- Carries the rotor of a 250 W motor and drives a vacuum pump at 3,450 rpm, 0.7 N m. Positions run from the pump's mounting face toward the fan.
- Pump rotor: a slot 4 mm wide across its Ø12 end, from 3.5 to 8.5 mm. It has its own bearings, up to 0.15 mm out of line.
- Lip seal for a 10 mm shaft, at 10 to 17 mm, already in place when the shaft is pushed through; oil on the pump side.
- 6201 bearings (12 mm bore) at 18 to 28 and 126 to 136 mm.
- Between them, pressed on: start governor from 33 mm and motor core at 61 to 106 mm, both 15 mm bore.
- Fan at 146 to 156 mm: 10 mm bore with a flat 4 mm from centre. It must not walk off.
- 20,000 a year.

The diameters step down both ways from a 15.03 mm middle, so everything presses on from an end and the bearings stop against shoulders at 28 and 126 mm. C45 bar of 5/8 in leaves little to turn away.

The drive end is a tang 3.7 mm thick and 8.8 mm wide. It has 0.3 mm of play in the slot for misalignment, and it is narrow enough to pass the seal's lip unharmed. Torque stresses it by about 23 MPa, so wear matters more than strength. Tang and seal track are induction hardened.

The 10 mm track is smaller than the 12.005 mm bearing seat, so the bearing never scrapes over it. A cone between tang and track opens the lip gently. Bearing seats, core seat and track are ground. At the far end a milled flat turns the fan, and a groove 7 mm in diameter takes a clip that keeps it on. Each bearing and core seat has a 0.25 x 1 mm lead-in.

CAD program (CadQuery, mm):

```python
"""Motor shaft."""

import cadquery as cq

CAST = 3
FRAME_T = 17
LIP_BORE = 10
BEARING_W = 10
FRONT_BEARING = 18
HUB_L = 3.5
TANG_T, TANG_W, TANG_L, TANG_PLAY = 4, 8.8, 5, 0.3  # narrower than the seal's lip
SHELL_L = 111
SHELL_END = FRAME_T + SHELL_L
COVER_H = 12
REAR_BEARING = SHELL_END + COVER_H - CAST - 1 - BEARING_W
SHAFT_D, SHAFT_BODY, SHAFT_TIP = 12.005, 15.03, HUB_L + 0.5  # middle of k5 for 6201 bearings
SHAFT_LEAD = (0.25, 1)  # lead-in of each press seat: deep and long
FAN_X = 146
FAN_HUB = 10
FAN_SEAT = 10
FAN_FLAT = 4
CLIP_D, CLIP_T, CLIP_X = 7, 0.9, FAN_X + FAN_HUB + 0.2  # groove for an E-clip DIN 6799 7
UP = (True, True, False)


def turned(*points):
    """A body of revolution about Z from (radius, z) corners."""
    return cq.Workplane("XZ").polyline(points).close().revolve(360, (0, 0, 0), (0, 1, 0))


def ring(outside, bore, z0, z1):
    return cq.Workplane("XY", origin=(0, 0, z0)).circle(outside / 2).circle(bore / 2).extrude(z1 - z0)


SHOULDERS = (FRONT_BEARING + BEARING_W, REAR_BEARING)
SHAFT_END = CLIP_X + 3
TRACK = (SHAFT_TIP + TANG_L + 1.5, FRONT_BEARING - 0.5)  # the seal runs here, on a smaller diameter than the bearing's

tang, track, r, body, seat = TANG_W / 2, LIP_BORE / 2, SHAFT_D / 2, SHAFT_BODY / 2, FAN_SEAT / 2
(front, rear), (dr, dz) = SHOULDERS, SHAFT_LEAD

shaft = turned(
    (0, SHAFT_TIP), (tang - dr, SHAFT_TIP), (tang, SHAFT_TIP + dz), (tang, SHAFT_TIP + TANG_L), (track, TRACK[0]), (track, TRACK[1]),
    (r - dr, TRACK[1]), (r, TRACK[1] + dz), (r, front), (body - dr, front), (body, front + dz), (body, rear - dz), (body - dr, rear), (r, rear),
    (r, FAN_X - dz), (r - dr, FAN_X), (seat, FAN_X), (seat, SHAFT_END - 0.6), (seat - 0.6, SHAFT_END), (0, SHAFT_END),
)
tang_sides = (
    cq.Workplane("XY")
    .rarray(1, TANG_T - TANG_PLAY + SHAFT_D, 1, 2)
    .box(SHAFT_BODY, SHAFT_D, SHAFT_TIP + TANG_L, centered=UP)
)
fan_flat = cq.Workplane("XY", origin=(0, FAN_FLAT, FAN_X)).box(FAN_SEAT, 2, SHAFT_END - FAN_X, centered=(True, False, False))

result = (
    shaft
    .cut(tang_sides)
    .cut(fan_flat)
    .cut(ring(SHAFT_D, CLIP_D, CLIP_X, CLIP_X + CLIP_T + 0.05))
)
```
